- Ties a moving arm to its drive belt, without slip.
- The belt is GT2: 2 mm pitch, 6 wide, back 0.7 thick, teeth 0.75 high. It is endless and cannot be threaded through a hole.
- Datum: upper strand, at the root of its teeth, on its middle line; x along the belt, y toward the wall, z up, in mm. The teeth point down.
- A flat plate lies over the belt's back. Above it is a bracket with M3 threads at x ±9, y -9; the screws come from below.
- Pull: 15 N in normal running, 44 N when the motor stalls.
- Free room: x ±16, y -16 to 8, z down to -17, just above the lower strand.
- One a machine, 100 a year.

Slip would lose the arm's position, so the clamp holds the belt by its teeth. Thirteen grooves at 2 mm pitch share the stall pull: 44 / 13 = 3.4 N a tooth.

The piece is a 28 x 18 x 4 mm block of 6061-T6, milled from above and tumbled. Each groove is 1.3 mm wide and 0.9 mm deep, so a 0.75 mm tooth does not touch its floor. The inner corners have 0.5 mm radii, which a 1 mm cutter leaves.

The grooves run out at the wall side. The clamp therefore slides onto the endless belt sideways, toward the wall.

Under the belt the top face is lowered by 0.6 mm. The belt's back is 0.7 mm, so the plate above squeezes it by 0.1 mm when the rim closes. Two 3.4 mm holes in the part beside the belt take the M3 screws.

The model, in FreeCAD:

```python
"""Belt clamp. Its grooves take 13 of the belt's teeth.

Drawn in the machine's coordinates: the brief's datum lies at (-184, 280, 227.3), and the axes point the same way.
"""

import FreeCAD as App
import Part
from FreeCAD import Vector

CLEAR = {2.5: 2.9, 3: 3.4, 4: 4.5, 5: 5.5, 6: 6.6}  # ISO 273 clearance holes


def grid(firsts, seconds):
    return [(a, b) for a in firsts for b in seconds]


def row(middle, pitch, count):
    return [middle + pitch * (k - (count - 1) / 2) for k in range(count)]


BELT_Z = 218
PULLEY_R = 9.3
BELT_PITCH = 2
BELT_T = 0.7
SADDLE_Y = (276, 284)
JAW_X, JAW_Y, JAW_T, TOOTH_GAP = (-198, -170), (266, SADDLE_Y[1]), 4, (1.3, 0.9)
RIB_Z, GROOVES = BELT_Z + PULLEY_R, row(sum(JAW_X) / 2, BELT_PITCH, 13)
JAW_Z = RIB_Z + BELT_T - 0.1
CLAMP_SCREWS = grid((-193, -175), [271])


def block(x, y, z):
    return Part.makeBox(x[1] - x[0], y[1] - y[0], z[1] - z[0], Vector(x[0], y[0], z[0]))


def groove(x):
    width, depth = TOOTH_GAP
    s = block((x - width / 2, x + width / 2), (SADDLE_Y[0], SADDLE_Y[0] + 10), (RIB_Z - depth, RIB_Z))
    return s.makeFillet(0.5, [e for e in s.Edges if e.BoundBox.ZLength > depth / 2])


def drill(x, y, d):
    return Part.makeCylinder(d / 2, JAW_T + 2, Vector(x, y, JAW_Z - JAW_T - 1))


jaw = block(JAW_X, JAW_Y, (JAW_Z - JAW_T, JAW_Z))
jaw = jaw.cut(block(JAW_X, SADDLE_Y, (RIB_Z, JAW_Z + 1)))
jaw = jaw.cut([groove(x) for x in GROOVES])
jaw = jaw.cut([drill(x, y, CLEAR[3]) for x, y in CLAMP_SCREWS])

result = jaw.removeSplitter()
Part.show(result)
```
